- The posts of a machine fence are open tubes. This part closes their tops.
- Post: 50 x 50 mm outside, 3 mm wall, 6 mm outer corner radius. The tube ends 1997 mm above the floor.
- The finished fence may be up to 2005 mm high.
- People grip the posts and pass close by, so no edge may stand out.
- It must stay on for the life of the fence, with forklifts knocking against the posts.
- A cell has 23 posts, which makes 460 parts a year.

A push-in plastic plug would be quick, but it can work loose when a truck knocks the post. A small steel plate, welded on before painting, stays put and gets the same coat as the post.

It is 50 mm square with 6 mm corners, so it ends flush with the tube all round. Before painting, the weld is ground flush too and the plate's sharp upper edge is broken by 0.3 mm, which leaves no edge for a hand to catch. At 3 mm it is as thick as the tube's wall, which suits the weld, and it brings the post to an even 2000 mm.

It carries no load worth a calculation. The plates are laser-cut from S235. They are small enough to be nested in the waste between larger pieces, so 460 a year cost little material. There is no hole and no upper or lower side, so the welder can't fit one wrongly.

The model, in FreeCAD:

```python
"""Post cap. Its underside, z = 0, lies on the tube's end, 1997 above the floor."""

import FreeCAD as App
import Part
from FreeCAD import Vector

POST = (50, 50, 3)
POST_CAP = 3

width, depth, wall = POST
plate = Part.makeBox(width, depth, POST_CAP, Vector(-width / 2, -depth / 2, 0))
corners = [e for e in plate.Edges if e.BoundBox.ZLength > POST_CAP / 2]

result = plate.makeFillet(2 * wall, corners)
Part.show(result)
```
